Each side of a 101 kg drone stands on one hoop that joins a front and a rear leg. It lies in a plane whose top leans 8 degrees inboard. Datum: y aft from the aircraft's middle, h up that plane from the centre line of the part that touches the ground.

Sockets take a 26 mm round leg for 50 mm. Their floors are at y = -346, h = 402, with the leg heading down and 8 degrees forward, and at y = 252, h = 478, heading down and 18 degrees aft. A 5 mm bolt crosses each socket square to the plane, 36 mm from its floor. Clamps grip the straight legs about 200 mm above the ground.

A spreading disc throws granules sideways: keep the first 90 mm above the ground free from y = -160 to 60. Hard landings put up to 550 N on the front foot and 495 N on the rear one. Grass, mud and fertiliser. We build 40,000 hoops a year.

One bent tube makes both legs and both feet, with no joints to crack. I take 6061 tube, 26 x 2 mm, bend it in temper T4 on a mandrel, age it to T6, then drill and powder-coat it.

All bends have a centre-line radius of 52 mm, twice the diameter, so one bending die makes the hoop. The legs run down to two flat feet. Between them the tube climbs to a centre line about 130 mm above the ground, and leaves the granules' way free.

The worst lever is at the rear foot: 134 mm from the near end of its flat to the leg. 495 N x 0.134 m = 66 N m, and over a section modulus of 841 mm3 that is 79 MPa, well under the alloy's yield of about 276.

A 6 mm hole crosses each end for the socket's bolt. The ends are cut square and stand on the socket floors.

The part in CadQuery (millimetres):

```python
"""Landing hoop."""

import math
import cadquery as cq


def sin(angle):
    return math.sin(math.radians(angle))


def cos(angle):
    return math.cos(math.radians(angle))


def tan(angle):
    return math.tan(math.radians(angle))


# way, hinge, tilt, roll
FRONT = (-1, (222, -305, 460), 8, 3)
REAR = (1, (230, 158, 566), 11, 8.5)
BEAM_X = 188
LEG_D, LEG_WALL, LEG_BEND = 26, 2, 52
LEG_TRACK, LEG_LEAN = 456, 8
HOOP = ((-346, 410), (-391, 108), (-366, 13), (-257, 13), (-150, 130), (103, 130), (221, 13), (363, 13), (376, 112), (250, 492))
FORK_GAP = 63
FLANGE = 7
WEB_BACK = -20
DRAFT_OUT, DRAFT_IN = 0.5, 0.8
SOCKET_D = 35
SOCKET_FLOOR = 14
SOCKET_BOLT = 50
BOLT_D = 6


def end_plane(way, hinge, tilt):
    """An end frame: z points away from the hopper, y upward, and the fold bolts lie on x."""
    return cq.Plane((0, *hinge[1:]), (-way, 0, 0), (0, way * cos(tilt), -way * sin(tilt)))


# The plane of a landing hoop: x aft, y up its legs.
HOOP_PLANE = cq.Plane((LEG_TRACK / 2, 0, LEG_D / 2), (0, 1, 0), (cos(LEG_LEAN), 0, sin(LEG_LEAN)))
HOOP_FLAT = [cq.Vector(y, (z - LEG_D / 2) / cos(LEG_LEAN), 0) for y, z in HOOP]


def fork_inside(z):
    return FORK_GAP / 2 + z * tan(DRAFT_IN)


def fork_outside(z):
    return fork_inside(WEB_BACK) + FLANGE - (z - WEB_BACK) * tan(DRAFT_OUT)


def leg(end):
    """A point on a leg's axis and the way down it."""
    top, knee = (HOOP_PLANE.toWorldCoords(p) for p in (HOOP_FLAT[:2] if end is FRONT else HOOP_FLAT[:-3:-1]))
    return top, (knee - top).normalized()


def in_socket(end, depth):
    """The point on a leg's axis so far below the end frame's lower flange, in the hoop's plane."""
    way, hinge, tilt, roll = end
    frame = end_plane(way, hinge, tilt)
    x = -way * BEAM_X
    middle = -(hinge[0] - BEAM_X) * tan(roll)
    roll = math.copysign(roll, x)
    face = frame.toWorldCoords((x, middle - fork_outside(0) / cos(roll), 0))
    normal = frame.toWorldCoords((sin(roll) * cos(DRAFT_OUT), -cos(roll) * cos(DRAFT_OUT), sin(DRAFT_OUT))) - frame.origin
    top, down = leg(end)
    centre = top + down * ((face - top).dot(normal) / down.dot(normal))
    local = HOOP_PLANE.toLocalCoords(centre + down * depth)
    return cq.Vector(local.x, local.y, 0)


# The hoop's corners in its plane; both ends stand on the floors of their sockets.
points = [in_socket(FRONT, SOCKET_FLOOR), *HOOP_FLAT[1:-1], in_socket(REAR, SOCKET_FLOOR)]
path = cq.Wire.makePolygon(points).fillet(LEG_BEND)

tube = (
    cq.Workplane(cq.Plane(points[0], (0, 0, 1), points[1] - points[0]))
    .circle(LEG_D / 2)
    .circle(LEG_D / 2 - LEG_WALL)
    .sweep(path)
)

# The cross bolts, square to the hoop
bolts = (
    cq.Workplane("XY")
    .pushPoints([in_socket(end, SOCKET_BOLT) for end in (FRONT, REAR)])
    .circle(BOLT_D / 2)
    .extrude(SOCKET_D / 2, both=True)
)

result = tube.cut(bolts)
```
